- Task: transmit the push of a pump handle to the plunger below it, rolling on the plunger's flat end.
- Datum: the roller's own axis, midway between two handle plates that stand 50 mm apart.
- Pin: 10 mm, fixed in the plates. The roller turns on it in two bushes, 12 mm outside and 15 long, one near each plate.
- Plunger: 18 mm, hardened, centred between the plates. The roller stays within 4 mm of its middle while it swings.
- Load: up to 8.6 kN at the relief valve's pressure, about 12 times for each lift.
- Open to dust, no regular greasing.
- 400 needed every year.

Line contact decides the material. The 8.6 kN rest on about 15 mm of the plunger's end, and a 20 mm roller then sees a contact pressure of about 1,400 MPa. Soft steel would be rolled flat, so the roller is C45, hardened.

At 20 mm outside and 12 mm inside it keeps a 4 mm wall round the bushes. As a beam between the bushes' middles, 33 mm apart, it bends at 8,600 × 33 / 4 / 684 mm³ = 104 MPa. The bushes themselves bear 8,600 / (2 × 10 × 15) = 29 MPa.

I make it 49 mm long, so it fills the gap between the plates with 1 mm of play and needs no spacers. It is a plain tube with small chamfers, turned from bar. Hardening distorts the bore, so that is ground afterwards for the press fit of the bushes.

The part in FreeCAD (millimetres):

```python
"""Pressure roller."""

import FreeCAD as App
import Part
from FreeCAD import Vector

TUBE_W = 50
PRESS_D = 20
PRESS_PIN_D = 10


def make_spacer(outside, bore, length):
    chamfer = 0.3
    # The half section (radius, height) of a round piece.
    points = [
        (bore / 2, -length / 2),
        (outside / 2 - chamfer, -length / 2),
        (outside / 2, -length / 2 + chamfer),
        (outside / 2, length / 2 - chamfer),
        (outside / 2 - chamfer, length / 2),
        (bore / 2, length / 2),
    ]
    wire = Part.makePolygon([Vector(r, 0, z) for r, z in points + points[:1]])
    return Part.Face(wire).revolve(Vector(0, 0, 0), Vector(0, 0, 1), 360)


result = make_spacer(PRESS_D, PRESS_PIN_D + 2, TUBE_W - 1)
Part.show(result)
```
